The front robot's blade has to keep its direction while the elbow bends. This part stands fixed in the upper arm's elbow, and the forearm turns about it. A toothed belt from it turns the wrist back by half the elbow's angle.

Heights are from its seat on the upper arm:

- 0: two M4 screws from below, 10 mm apart, reaching 6 mm in
- 0 to 7 and 19 to 26: the forearm hub's bearings, 20 x 32 x 7 mm; inner rings 23.8 mm outside, outer rings 24.2 mm inside
- 26 to 32: a 30 mm hole in the forearm's floor
- 40 to 48: the belt, HTD 5M, which pulls with 130 N and drives 34 teeth at the wrist
- 50: the forearm's cover

It works in filtered air close to bare wafers, so it mustn't rust or flake. 20 a year.

Half the angle at a 34-tooth wrist takes 17 teeth. In 5M that is a wheel 25.9 mm across, and grooves 2.2 mm deep leave a core of 21.5 mm. A separate wheel on a 20 mm axle would have only 0.75 mm under its grooves, so axle and pulley are one piece.

It is turned from 304, which needs no coating, and toothed on the mill. The bearings' seat is ground to 20.01 mm for a light press fit.

Above the seat a 24 mm collar, 1 mm high, stops the upper inner ring. The full 25.9 mm there would rub on the outer ring, which turns.

The grooves start at 39.5 mm, and the solid rim below them keeps the belt from sinking. They are open at the top, which ends at 49 mm, 1 mm under the cover.

From the belt's middle to the upper bearing's is 21.5 mm: 130 x 21.5 / 785 = 3.6 MPa in the axle.

CAD program (CadQuery, mm):

```python
"""Elbow axle pulley."""

import math
import cadquery as cq

FORE_H = 24
TEETH, BELT_PITCH, TOOTH_GAP = 17, 5, (3.2, 2.2)  # elbow axle; HTD 5M: pitch, and the width and depth of a groove
AXLE_PULLEY_D = round(TEETH * BELT_PITCH / math.pi - 1.14, 1)
HUB_H = 26
AXLE_HEAD = 24
AXLE_SCREWS = ((-5, 0), (5, 0))
ARM_BEARING, BEARING_PRESS = (20, 32, 7), 0.01  # 6804, on ground seats, between shoulders
FORE_BAND_Z = 14


def turned(*profile):
    """Revolves a profile of (diameter, z) about z."""
    points = [(d / 2, z) for d, z in profile]
    return cq.Workplane("XZ").polyline(points).close().revolve(360, (0, 0, 0), (0, 1, 0))


def belt_teeth(d, count, start, end):
    """The plain rim beyond the grooves' ends guides the belt."""
    w, deep = TOOTH_GAP
    return (
        cq.Workplane("XY", origin=(0, 0, start))
        .polarArray(d / 2, 0, 360, count)
        .slot2D(2 * deep, w)
        .extrude(end - start)
    )


AXLE_TEETH_Z = HUB_H + FORE_BAND_Z - 0.5


def arm_axle(d, head):
    seat = ARM_BEARING[0] + BEARING_PRESS
    axle = turned(
        (0, 0),
        (seat - 0.6, 0),
        (seat, 0.8),
        (seat, HUB_H),
        (AXLE_HEAD, HUB_H),
        (AXLE_HEAD, HUB_H + 1),
        (d, HUB_H + 2),
        (d, HUB_H + head - 0.3),
        (d - 0.6, HUB_H + head),
        (0, HUB_H + head),
    )
    screws = cq.Workplane("XY").pushPoints(AXLE_SCREWS).circle(4 / 2).extrude(12)
    return axle.cut(screws)


def make_elbow_axle_pulley():
    axle = arm_axle(AXLE_PULLEY_D, FORE_H - 1)
    return axle.cut(belt_teeth(AXLE_PULLEY_D, TEETH, AXLE_TEETH_Z, HUB_H + FORE_H))


result = make_elbow_axle_pulley()
```
